Stand that carries an Uno R3 controller, with two more boards and four cells on top of it, above the body of a walking robot.

Datum: the centre of the mounting pattern on the body's flat top, y forward.

- Body: M3 holes at (±5.75, 0) and (0, ±5.75) mm. Two M3 × 8 screws from above enter nuts under the 1.6 mm top.
- Controller: 53.3 mm wide, 68.6 mm long, centred; 3.2 mm holes at (−24.1, 20.3), (24.1, 19.1), (−19.1, −31.8) and (8.9, −31.8) mm. Solder joints stand out below it.
- Controller's underside at most 30 mm above the body.
- The legs turn about upright axes at (±27.5, −17.25) mm. Cable ties on them sweep up to 18.4 mm above the body.
- Load: 195 g, and a 30 N thumb 28 mm ahead of centre.
- 5,000 a year, for indoor use.

The legs need the space beside the mounting pattern, so the stand touches the body only at a small round base, 19.5 mm across, and spreads upward on four struts to a frame. The frame is 55 × 72 mm, just larger than the controller. Its top is at 23 mm and it is 2.8 mm thick, so its underside at 20.2 mm clears the ties by 1.8 mm.

Four bosses, 3 mm high, lift the board's solder joints off the frame and put its underside at 26 mm. Their 1.7 mm pilots take thread-forming screws and run right through, so no blind pin is needed.

The middle of the frame is open. A driver reaches the base screws through it, and the mould's core comes down the same way and shuts off on the struts' inner faces. The piece is therefore moulded in ABS without slides. Base and struts are also 2.8 mm thick, which keeps the walls even.

CAD program (CadQuery, mm):

```python
"""Deck. Frame for the controller, on four struts that rise from a round base."""

from math import radians, tan
import cadquery as cq

PITCH = 11.5
HALF = PITCH / 2
DIAMOND = [(HALF, 0), (0, HALF), (-HALF, 0), (0, -HALF)]
M3_HOLE = 3.3
BOARD_PILOT = 1.7
DRAFT = 0.6
SLOPE = tan(radians(DRAFT))
EDGE = 1.0
DECK_W, DECK_L, DECK_T, DECK_BAR, DECK_R = 55, 72, 2.8, 5, 3
DECK_H = 23  # body to the frame's top
BASE_D, BASE_T, STRUT_W, STRUT_T = 19.5, 2.8, 7.5, 2.8
STRUT_FOOT, SIDE_STRUT, END_STRUT = 11.8, 19.5, 29  # outer faces: at the body, and at the frame's top
BOSS_D, BOSS_H = 5.5, 3
P = 2.54
BOARD_W = 21 * P
UNO_L = 27 * P
UNO_HOLES = [(5.5 * P, P), (6 * P, 20 * P), (26 * P, 3 * P), (26 * P, 14 * P)]
DECK_BOSSES = [(y - BOARD_W / 2, UNO_L / 2 - x) for x, y in UNO_HOLES]


def strut_inside(reach):
    """The inner face of a strut that meets the frame at reach: its radius on the base and at the frame's top."""
    lean = (reach - STRUT_FOOT) / DECK_H
    thick = STRUT_T * (1 + lean ** 2) ** 0.5
    return STRUT_FOOT + BASE_T * lean - thick, reach - thick


top = cq.Workplane("XY", origin=(0, 0, DECK_H))

deck = (
    top.placeSketch(cq.Sketch().rect(DECK_W, DECK_L).vertices().fillet(DECK_R))
    .extrude(-DECK_T, taper=2)
    .faces("|Z")
    .edges()
    .fillet(EDGE)
)

opening = (
    top.rect(DECK_W - 2 * DECK_BAR, DECK_L - 2 * DECK_BAR)
    .extrude(-DECK_T)
    .edges("|Z")
    .fillet(2)
)
for x, y in DECK_BOSSES:
    opening = opening.cut(top.moveTo(x, y).circle(BOSS_D / 2 + 2.2).extrude(-DECK_T))
for turn, reach in ((0, SIDE_STRUT), (90, END_STRUT), (180, SIDE_STRUT), (270, END_STRUT)):
    tongue = strut_inside(reach)[1]
    opening = opening.cut(
        top.polyline([
            (tongue, -STRUT_W / 2 - 0.6),
            (tongue + 8, -STRUT_W - 0.6),
            (tongue + 8, STRUT_W + 0.6),
            (tongue, STRUT_W / 2 + 0.6),
        ])
        .close()
        .extrude(-DECK_T)
        .rotate((0, 0, 0), (0, 0, 1), turn)
    )
deck = deck.cut(opening)

base = cq.Workplane("XY", origin=(0, 0, BASE_T)).circle(BASE_D / 2).extrude(-BASE_T, taper=15)
deck = deck.union(base)

for turn, reach in ((0, SIDE_STRUT), (90, END_STRUT)):
    low, high = strut_inside(reach)
    right = [(STRUT_FOOT, 0), (reach, DECK_H), (high, DECK_H), (low, BASE_T)]
    across = (
        cq.Workplane("YZ")
        .polyline([
            (-STRUT_W / 2, 0),
            (STRUT_W / 2, 0),
            (STRUT_W / 2 + DECK_H * SLOPE, DECK_H),
            (-STRUT_W / 2 - DECK_H * SLOPE, DECK_H),
        ])
        .close()
        .extrude(DECK_L, both=True)
    )
    struts = (
        cq.Workplane("XZ")
        .polyline(right + [(-r, z) for r, z in right[::-1]])
        .close()
        .extrude(STRUT_W, both=True)
        .faces("<Z")
        .edges("|Y")
        .fillet(4)
        .intersect(across)
    )
    struts = (
        struts.faces()
        .filter(lambda face: face.normalAt().z < -0.2)
        .edges()
        .filter(lambda edge: abs(edge.Center().y) > 1)
        .fillet(EDGE)
    )
    deck = deck.union(struts.rotate((0, 0, 0), (0, 0, 1), turn))

bosses = (
    cq.Workplane("XY", origin=(0, 0, DECK_H - EDGE))
    .pushPoints(DECK_BOSSES)
    .circle(BOSS_D / 2)
    .extrude(BOSS_H + EDGE, taper=3)
)
pilots = (
    cq.Workplane("XY", origin=(0, 0, DECK_H + BOSS_H))
    .pushPoints(DECK_BOSSES)
    .circle(BOARD_PILOT / 2)
    .extrude(-BOSS_H - DECK_T, taper=DRAFT)
)
holes = cq.Workplane("XY").pushPoints(DIAMOND).circle(M3_HOLE / 2).extrude(BASE_T)

result = deck.union(bosses).cut(pilots).cut(holes)
```
